A clamping block has to return to the same place on its machine table after each repair. Two diagonal screws out of four must locate it as well as hold it. That makes 1,000 a year.

Measured from the joint between block and table: the block has a 10 H7 bore up to a head seat at +19.5 mm, then a 14 mm counterbore. A chip plug fills that from +27.5 mm up. The table has a 10 H7 bore down to -7 mm, and an M8 thread below it to -18 mm. The other two screws are ordinary M8 cap screws with a 6 mm hexagon socket, tightened to 28 N m; the fitter should need no second key. Coolant can reach the joint.

The shoulder must span the joint, so it is 25 mm long from the head and reaches 5.5 mm into the table's bore. It is ground to 9.98 mm for the H7 holes. Under the head, 2 mm of its length is relieved by 0.3 mm on the radius, where the wheel runs out. The steel is bare, and coolant could rust it solid in the bores. So the fitter wipes a thin film of grease onto the shoulder each time, and keeps the thread and the head's seat dry, where grease would raise the preload.

At 28 N m the preload is about 28 / (0.2 x 0.008) = 17.5 kN. 42CrMo4, quenched and tempered, suits that load. The M8 thread is 8.1 mm long, about one diameter, and ends 15.5 mm below the joint. So it starts at -7.4 mm, and a plain 8 mm shank above it would jam in the table's thread 0.4 mm before the head seats. The 1.9 mm between shoulder and thread is therefore turned down to 6.4 mm, just under the thread's root, with a radius of 0.5 mm at the shoulder. This neck carries 17.5 kN / 32.2 mm² = 544 MPa, or about 720 MPa with half the torque as twist; the steel yields at about 900 MPa.

The head is 13 mm across and 8 mm high, which fills the room up to the plug. Its 6 mm hexagon is broached 4.5 mm deep over a drilled hole, so the same key fits all four screws.

CAD program (FreeCAD, mm):

```python
"""Fitting screw, head up. The head's underside is z = 0, 19.5 mm above the joint between block and table."""

from math import cos, pi, radians, sin, tan

import FreeCAD as App
import Part
from FreeCAD import Vector

RUNOUT = 0.3
LEAD_IN = 0.4
BOLT_L = 35
BOLT_HEAD_D = 13
BOLT_HEAD_H = 8
FIT_D = 10
FIT_PLAY = 0.02
FIT_L = 25  # greased thinly at each fitting; thread and head's seat stay dry
FIT_KEY = 6
FIT_KEY_DEPTH = 4.5
FIT_RELIEF_L = 2  # for the wheel, under the head
FIT_THREAD_L = 8.1
FIT_NECK_D, FIT_NECK_R = 6.4, 0.5  # between shoulder and thread, it clears the start of the table's thread


def lathe_line(*points):
    """Part of a half section through the Z axis, from (radius, z) points."""
    return Part.makePolygon([Vector(r, 0, z) for r, z in points])


def drill(shape, top, d, depth, point=140):
    """Drill down along the Z axis from z = top; the depth is that of the full diameter."""
    tip = d / 2 * tan(radians(90 - point / 2))
    shape = shape.cut(Part.makeCylinder(d / 2, depth, Vector(0, 0, top - depth)))
    return shape.cut(Part.makeCone(0, d / 2, tip, Vector(0, 0, top - depth - tip)))


head, shoulder, neck = BOLT_HEAD_D / 2, (FIT_D - FIT_PLAY) / 2, FIT_NECK_D / 2

thread_side = lathe_line(
    (0, BOLT_HEAD_H), (0, -BOLT_L), (3.2, -BOLT_L), (4, 0.8 - BOLT_L), (4, FIT_THREAD_L - BOLT_L),
    (neck, FIT_THREAD_L - BOLT_L), (neck, -FIT_L - FIT_NECK_R))
neck_round = Part.Arc(
    Vector(neck, 0, -FIT_L - FIT_NECK_R),
    Vector(neck + FIT_NECK_R * (1 - cos(pi / 4)), 0, -FIT_L - FIT_NECK_R * (1 - sin(pi / 4))),
    Vector(neck + FIT_NECK_R, 0, -FIT_L)).toShape()
head_side = lathe_line(
    (neck + FIT_NECK_R, -FIT_L), (shoulder - LEAD_IN, -FIT_L), (shoulder, LEAD_IN - FIT_L),
    (shoulder, -FIT_RELIEF_L), (shoulder - RUNOUT, -FIT_RELIEF_L), (shoulder - RUNOUT, 0),
    (head, 0), (head, BOLT_HEAD_H - 0.7), (head - 0.7, BOLT_HEAD_H), (0, BOLT_HEAD_H))
profile = Part.Face(Part.Wire(thread_side.Edges + [neck_round] + head_side.Edges))
screw = profile.revolve(Vector(0, 0, 0), Vector(0, 0, 1), 360)

screw = drill(screw, BOLT_HEAD_H, FIT_KEY + 0.1, FIT_KEY_DEPTH + 0.5)

key_corner = FIT_KEY / 2 / cos(radians(30))
corners = [Vector(key_corner * cos(radians(60 * i)), key_corner * sin(radians(60 * i)), BOLT_HEAD_H - FIT_KEY_DEPTH)
           for i in range(6)]
socket = Part.Face(Part.makePolygon(corners + corners[:1])).extrude(Vector(0, 0, FIT_KEY_DEPTH))
screw = screw.cut(socket)

result = screw
Part.show(result)
```
